A microrobot's wing hangs from a film hinge along its leading edge and pitches up to 70° each way at 330 Hz. This part stiffens the edge just under the hinge, on the opposite side of the film from the wing's veins.

Datum: x from the upright stroke axis toward the tip, y up from the height of the actuator's axis.
- The hinge runs from x = 1.3 to 14.2 mm. Its free film ends at y = -0.3 mm, and nothing stiff may rise above that.
- The longest vein is 0.07 mm aluminium foil. It leaves the edge at x = 4.45, y = -0.4 mm, slants 45° down toward the tip, and is 6.8 mm long, 0.22 mm wide at its root and 0.13 mm at its tip.
- That vein's root takes up to 0.065 N mm of bending out of the wing's plane. The vein alone can't bear it, and this part must help.
- The 0.025 mm film and two 0.012 mm glue layers lie between part and vein.
- The wing must stay as light as possible. 40 a year.

Alone, the vein's root would have 0.065/(0.22 × 0.07²/6) = 360 MPa, far past the 160 MPa or so that 7075 foil bears in fatigue. A second foil across the hinge film makes a sandwich with 0.119 mm between its middles. It is 0.189 mm thick, with 0.049 mm of film and glue inside, so the stress at its outer faces drops to 0.065 × 0.0945/(0.22 × (0.189³ - 0.049³)/12) = 51 MPa.

So the part is a bar with one branch, laser-cut from 0.07 mm 7075 foil as a ply of the wing panel. The bar is 12.9 mm long and only 0.1 mm wide, to save weight. The branch follows the long vein for 3.4 mm, half its length. There an evenly loaded vein has a quarter of the moment left, which gives about 110 MPa in the single foil.

The branch tapers to 0.08 mm, which eases the step in stiffness at its end but doesn't remove it: the sandwich there is still some 12 times as stiff as the single foil, against 19 times without the taper. Fillets of 0.3 and 0.12 mm ease its two corners at the bar.

The part in build123d (millimetres):

```python
"""Hinge bar."""

from math import radians, sin
from build123d import *

SKIN = 0.07
PRONG_Z = 0.35
WING_L, HINGE_X = 14.2, 1.3
HINGE_GAP = 0.65
SPAR_Y = PRONG_Z  # its lower edge
BAR = 0.1
BAR_TOP = SPAR_Y - HINGE_GAP
BAR_Y = BAR_TOP - BAR
VEIN_ANGLE = 45
VEIN_W = (0.22, 0.13)  # at root and tip
KNEE = (1.5, -2.0)
VEINS = ((*KNEE, 4.35), (4.45, BAR_Y, 6.8), (10.35, BAR_Y, 3.7))  # root x, root y, length
VEIN_WAY = Vector(1, 0).rotate(Axis.Z, -VEIN_ANGLE)
VEIN_SIDE = VEIN_WAY.rotate(Axis.Z, 90)
VEIN_BLEND = 0.3
VEIN_CROTCH = 0.12
DOUBLER_L, DOUBLER_TIP = 3.4, 0.08


def nearest(sketch, *points):
    return [sketch.vertices().sort_by_distance(Vector(point))[0] for point in points]


def span_sketch(low, high):
    with BuildSketch() as span:
        with Locations((HINGE_X, low)):
            Rectangle(WING_L - HINGE_X, high - low, align=Align.MIN)
    return span.sketch


def vein_root(vein):
    """Where a slanting vein leaves the bar: its blunt and its sharp corner."""
    half = Vector(VEIN_W[0] / 2 / sin(radians(VEIN_ANGLE)), 0)
    return Vector(vein[:2]) - half, Vector(vein[:2]) + half


def bar_sketch():
    """The bar under the hinge, with the doubler of the long vein."""
    blunt, sharp = vein_root(VEINS[1])
    tip = Vector(VEINS[1][:2]) + VEIN_WAY * DOUBLER_L
    with BuildSketch() as bar:
        add(span_sketch(BAR_Y, BAR_TOP))
        Polygon(blunt, tip - VEIN_SIDE * DOUBLER_TIP / 2, tip + VEIN_SIDE * DOUBLER_TIP / 2, sharp, align=None)
        fillet(nearest(bar, blunt), VEIN_BLEND)
        fillet(nearest(bar, sharp), VEIN_CROTCH)
    return bar.sketch


sketch = bar_sketch()
thickness = SKIN

with BuildPart() as piece:
    extrude(sketch, amount=thickness, dir=(0, 0, 1))

result = piece.part
```
